A spraying drone's arm is a 30 mm aluminium tube that lies midway between two flat plates, 38 mm apart. Two clamps, 47 mm apart along the tube, hold it. Please design one clamp half; a half lies against each plate, and one design should serve everywhere.

Measured across from the tube's axis, each plate has two 3.4 mm holes at 11.5 mm either side, for M3 x 8 screws through its 3 mm. It also has one 3.4 mm key hole at 19.5 mm, on opposite sides in the two plates. At one half per arm the tube has a 3.1 mm hole facing the plate, mid-clamp, for a locating screw.

Peak thrust is 117 N, 517 mm beyond the outer clamp's middle. The canopy's opening there is 56 mm wide. The tube must be held before the second plate goes on. Spray mist gets in. 6,400 a year.

The outer clamp carries the most: 117 x 517/47 = 1.29 kN from the lever, plus the thrust, so 1.4 kN. If two M3 pinch screws took all of it, each would see 700 N on 5.03 mm², 140 MPa, which stainless screws bear.

I mill the half from 6061-T6 bar, 48 x 18.8 x 10 mm. It stops 0.2 mm short of the tube's axis, so a pair leaves a 0.4 mm gap to draw shut. One side has a clearance hole and the other an M3 thread. Turned round, each half's screw finds its partner's thread, and one piece serves for both.

The screw heads sit in 6 mm counterbores, 9 mm below the plate, where a key reaches them through the plate. The screws hold the tube before the plates close, and are drawn tight last. Threads for the plate screws are 6 mm deep and stay clear of the bore. A middle thread takes the locating screw. The bore's edges have 0.5 mm chamfers to lead the tube in.

The model, in CadQuery:

```python
"""Root clamp. Half of a split clamp, whose pinch screw goes into the thread of the other half; the tube runs along z, the plate lies on +y."""

import cadquery as cq

CLEAR = {2.5: 2.9, 3: 3.4, 4: 4.5, 5: 5.5, 6: 6.4}  # clearance holes
LEAD_IN = 0.5
PLATE_GAP = 38
CLAMP_T, CLAMP_W, CLAMP_BOLT_Y, CLAMP_SPLIT, CLAMP_CORNER = 10, 48, 19.5, 0.2, 1
CLAMP_SEAT, CLAMP_SCREW_Y, CLAMP_SCREW_DEPTH = 10, 11.5, 6  # each half has a pinch screw, and two threads for its plate
TUBE_D = 30
SPOT_D = 6


clamp = (
    cq.Workplane("XY")
    .box(CLAMP_W, PLATE_GAP / 2 - CLAMP_SPLIT, CLAMP_T, centered=(True, False, True))
    .translate((0, CLAMP_SPLIT, 0))
    .edges("|Z and >Y")
    .fillet(CLAMP_CORNER)
    .cut(cq.Workplane("XY").circle(TUBE_D / 2).extrude(CLAMP_T, both=True))
)

clamp = clamp.copyWorkplane(cq.Workplane("ZX", origin=(0, PLATE_GAP / 2, 0)))
for side, d in ((-1, CLEAR[3]), (1, 3)):
    clamp = clamp.pushPoints([(0, side * CLAMP_BOLT_Y)]).cboreHole(d, SPOT_D, PLATE_GAP / 2 - CLAMP_SEAT)

clamp = (
    clamp.pushPoints([(0, -CLAMP_SCREW_Y), (0, CLAMP_SCREW_Y)])
    .hole(3, CLAMP_SCREW_DEPTH)
    .pushPoints([(0, 0)])
    .hole(3)  # for the tube's locating screw
    .edges(cq.selectors.RadiusNthSelector(-1))
    .chamfer(LEAD_IN)
)

result = clamp
```
